When the shoulder of a paint robot overruns its range at full speed, this part must absorb 1,460 J, once, and is then replaced. It lies in a curved rebate of an iron ring. Measured from the joint's axis, the rebate runs from the ring's bore, at radius 142 mm, out to 176 mm; it is 40 mm deep and has round ends. Toward the axis it is open, and there the arm's round boss turns, 137 to 138 mm in radius. The arm's face passes 3 mm in front of the ring. A dog on the arm, covering radii 137 to 173 mm, enters it by 37 mm and strikes with a flat radial flank. From the rebate's end to that flank at the end of the range there are 66° of arc, of which about 2° must stay free. Each robot needs one at either end of travel, so 800 a year.

The energy has to go into a long, narrow space, so the buffer follows the rebate as a curved bar. It is 30 mm wide and 40 mm high on a 160 mm radius, with 52° between the centres of its round ends. That makes 202 cc, or 7.2 J per cc. This is much for a soft rubber, so I choose polyurethane of 75 Shore D.

I estimate a crush of 42 mm, about a quarter of the length. The bar then swells to some 40 mm if it all goes sideways, but between the arm's boss and the rebate's outer wall there are only 38 mm. The rest must go into the 3 mm in front of the ring. The swollen section of 1,580 mm² finds 38 x 43 = 1,630 mm² there, so it just fits, and rubs on the boss and the arm's face. The round end rests in the rebate's larger round end, and being the same at both ends the piece can't go in the wrong way round.

It is milled from 40 mm plate. At 800 a year this needs no mould, and the flat faces suit bonding.

The model, in CadQuery:

```python
"""Shoulder buffer."""

import math
import cadquery as cq

SHOULDER_STOP = 160
SHOULDER_BUFFER = (30, 40, 52)


def polar(radius, angle):
    return radius * math.cos(math.radians(angle)), radius * math.sin(math.radians(angle))


def sausage(radius, width, start, end):
    """A curved strip with round ends, whose centres lie at two angles."""
    inner, outer = radius - width / 2, radius + width / 2
    middle = (start + end) / 2
    tips = [
        (cq.Vector(*polar(radius, angle)) + cq.Vector(*polar(width / 2, angle + turn))).toTuple()[:2]
        for angle, turn in ((start, -90), (end, 90))
    ]
    return (
        cq.Workplane("XY")
        .moveTo(*polar(outer, start))
        .threePointArc(polar(outer, middle), polar(outer, end))
        .threePointArc(tips[1], polar(inner, end))
        .threePointArc(polar(inner, middle), polar(inner, start))
        .threePointArc(tips[0], polar(outer, start))
        .close()
    )


def curved_buffer(radius, width, height, angle):
    return sausage(radius, width, 0, angle).extrude(height)


result = curved_buffer(SHOULDER_STOP, *SHOULDER_BUFFER)
```
